Requirements for a ring that locks three magnet rings into a fast rotor:

- The magnets lie in a cup of 19 mm bore (JS6) in a disc of 7075 aluminium. Above the top magnet 3.7 mm of the cup is left, the last 0.3 mm of it chamfered, and nothing may stand above its mouth, where a fixed part passes 1 mm away.
- The magnets have a bore of 14 mm.
- A fixed spring pack of 12.5 mm diameter stands in the middle of the cup. Keep 1 mm away from it.
- Other fixed magnets push the three rings out of the cup with 27 N.
- The rotor turns at 90,000 rpm and reaches 90 °C. Allow for the cup's bore opening by 0.03 mm at speed.
- There is no room for screws, and glue is not wanted in the vacuum.
- One per pump, 300 a year.

With neither screws nor glue, the ring must hold by its fit alone. I make it of the cup's own alloy, 7075-T6, so that heat does not change the fit.

The outside is 19.06 h6. In the worst pairing it is still 0.04 mm tight at rest, and 0.01 mm tight once the cup has opened by 0.03 mm. The grip needed is small: below the cup's chamfer the ring touches 203 mm² of wall, and 1 MPa there at a friction of 0.15 holds 30 N against the 27 N.

It is 3.7 mm high and fills the cup to its mouth, for the longest grip. The 15 mm bore clears the fixed spring pack by 1.25 mm and still overlaps the magnets by 2 mm. The ring is plain and symmetrical, which suits balancing. It is turned from bar, parted off and cleaned for vacuum.

CAD program (FreeCAD, mm):

```python
"""Magnet keeper, drawn at its height in the pump: it lies on the top magnet at z = 112.8, and the cup's mouth is at z = 116.5."""

import FreeCAD as App
import Part
from FreeCAD import Vector

KEEPER_FIT = 0.03
MAGNET_Z = 103.5
MAGNET_T = 3
SPIN_R = (7, 9.5)
CUP_TOP = 116.5
OFFSET = 0.3
MAGNET_TOP = MAGNET_Z + 3 * MAGNET_T


def ring(inner, outer, low, high):
    base = Vector(0, 0, low)
    return Part.makeCylinder(outer, high - low, base).cut(Part.makeCylinder(inner, high - low, base))


MAGNET_KEEPER = ring(SPIN_R[0] + 0.5, SPIN_R[1] + KEEPER_FIT, MAGNET_TOP + OFFSET, CUP_TOP)

result = MAGNET_KEEPER
Part.show(result)
```
